The carrier of a tracked demolition machine has a welded box beam along its middle, and this is one of the beam's two upright walls. Measured from mid-length and from the top of the floor plate, the roof lies 240 mm up and the end plates stand at ±1,285 mm. Cross tubes 200 mm wide and 120 mm high meet the wall at ±430 mm, centred 75 mm up, and a brace for the travel motor meets it from −997 to −740 mm. Three hoses with ends 27 mm across flats must pass through to that motor, whose axis is at −864 mm. Each wall carries 30 kN of upright shear from the stabilisers, outdoors and in rubble. Yearly need: 160.

The neighbours set the outline, a plain rectangle of 2,570 × 240 mm. What remains is the thickness and the way for the hoses.

I put one 130 mm round hole at −640 mm, 100 mm above the floor. It leaves 45 mm to the cross tube and 35 mm to the motor's brace, so no weld runs into its edge. It passes the hose ends and takes a push-in grommet.

The plate is 15 mm S355. At the hole 110 mm of height remains, so the shear is 30,000 / (110 × 15) = 18 MPa. That is low; the thickness serves the cross tubes, which push on the wall from the side. Laser cutting makes outline and hole in one go, and a flat plate without bends keeps the box straight for welding.

The model, in FreeCAD:

```python
"""Spine side, drawn flat: x runs from mid-length, y is up, and the top of the floor plate lies at y = 300."""

import FreeCAD as App
import Part
from FreeCAD import Vector

SPINE_X = 1285
SPINE_T = 15
SPINE_LOW = 300
SPINE_TOP = 540
MOTOR_HOSE_HOLE = (-640, 400)
MOTOR_HOSE_D = 130

plate = Part.makeBox(2 * SPINE_X, SPINE_TOP - SPINE_LOW, SPINE_T, Vector(-SPINE_X, SPINE_LOW, 0))
hole = Part.makeCylinder(MOTOR_HOSE_D / 2, SPINE_T + 2, Vector(*MOTOR_HOSE_HOLE, -1))

result = plate.cut(hole)
Part.show(result)
```
